Design the stud that fixes a ball transfer unit to a table. Take the top of the unit's floor as zero.

- The floor is 2 mm thick, with a 9.6 mm square hole (1 mm corner radii) countersunk from below to 13.5 mm at 140 degrees. The stud enters from above and must stay put when the loose unit is handled.
- Above the floor there is 11.8 mm of height on the axis.
- The table, 3 to 12 mm thick, starts at −2 mm. Its hole is 9.53 mm square or 10.5 mm round. Nothing outside the hole may stand below the floor.
- A standard 3/8-16 nut, 8.3 mm high, and a 1.65 mm washer go on from below at 20 N m, with no access to hold the stud from above.
- Dirty indoor shop, sometimes damp.

We need 100,000 a year.

20 N m pulls about 10.5 kN, or 210 MPa on the thread's 50 mm² stress area. Cold-headed C10C suits that, and at this volume heading and thread rolling waste almost no steel. Zinc keeps off rust.

The domed head is 20 mm across and 4.5 mm high. It spreads the pull over about 223 mm² of floor, 47 MPa.

A 9.4 mm square neck takes the torque. It is 3.5 mm long, so 1.5 mm reaches into the table and keys in a square hole. A ring punch with a 10.2 mm bore drives the corners of that 1.5 mm up into the countersink. This locks the stud in, flush with the floor's underside, and lets the neck pass a 10.5 mm round hole.

The thread is rolled on an 8.44 mm blank and stops one pitch short of the neck, since the dies can't run up to a shoulder. The stud projects 25.4 mm below the floor, against 22 mm for the thickest table, washer and nut. A 1 mm chamfer starts the nut.

The part in OpenSCAD (millimetres):

```openscad
// Stud. The origin is under the head.

$fn = 96;

CUP_T = 2;
SINK_D = 13.5;  // coined countersink that takes the stud's staking flush with the mounting face
SINK_ANGLE = 140;
THREAD_D = 9.525;
PITCH = 25.4 / 16;
SHANK_D = 8.44;  // rolling blank at the class 2A pitch diameter, with room for the zinc
PROJECTION = 25.4;
TIP_CHAMFER = 1;
HEAD_D = 20;
HEAD_H = 4.5;
HEAD_EDGE = 1.5;
NECK = 9.4;  // short square neck: nut and washer clamp a table from 1.5 thick
NECK_L = 3.5;
NECK_R = 1;
STAKE_D = 10.2;  // bore of the ring punch that drives the neck's corners into the countersink
STUD_L = CUP_T + PROJECTION;
THREAD_TOP = -NECK_L - PITCH;

DOME_H = HEAD_H - HEAD_EDGE;
DOME_R = (pow(HEAD_D / 2, 2) + pow(DOME_H, 2)) / (2 * DOME_H);
DOME_ANGLE = asin(HEAD_D / 2 / DOME_R);
DOME_STEPS = 24;

eps = 0.01;

// The cone under the square hole, standing on the mounting face.
module countersink() {
    cylinder(h = CUP_T, r1 = SINK_D / 2, r2 = SINK_D / 2 - CUP_T * tan(SINK_ANGLE / 2));
}

// Domed head, shank and thread.
module body() {
    dome = [for (i = [0 : DOME_STEPS])
        let (a = DOME_ANGLE * i / DOME_STEPS)
        [DOME_R * sin(a), HEAD_H - DOME_R + DOME_R * cos(a)]];
    rotate_extrude()
        polygon(concat(dome, [
            [HEAD_D / 2, 0],
            [SHANK_D / 2, 0],
            [SHANK_D / 2, THREAD_TOP],
            [THREAD_D / 2, THREAD_TOP],
            [THREAD_D / 2, -STUD_L + TIP_CHAMFER],
            [THREAD_D / 2 - TIP_CHAMFER, -STUD_L],
            [0, -STUD_L]
        ]));
}

module neck() {
    translate([0, 0, -NECK_L])
        linear_extrude(NECK_L + eps)
            offset(r = NECK_R)
                square(NECK - 2 * NECK_R, center = true);
}

// Material that the ring punch drives out of the neck's corners.
module stake_ring() {
    translate([0, 0, -NECK_L - eps])
        linear_extrude(NECK_L - CUP_T + eps)
            difference() {
                circle(d = HEAD_D);
                circle(d = STAKE_D);
            }
}

staked = true;

union() {
    body();
    difference() {
        neck();
        if (staked) stake_ring();
    }
    if (staked)
        translate([0, 0, -CUP_T])
            countersink();
}
```
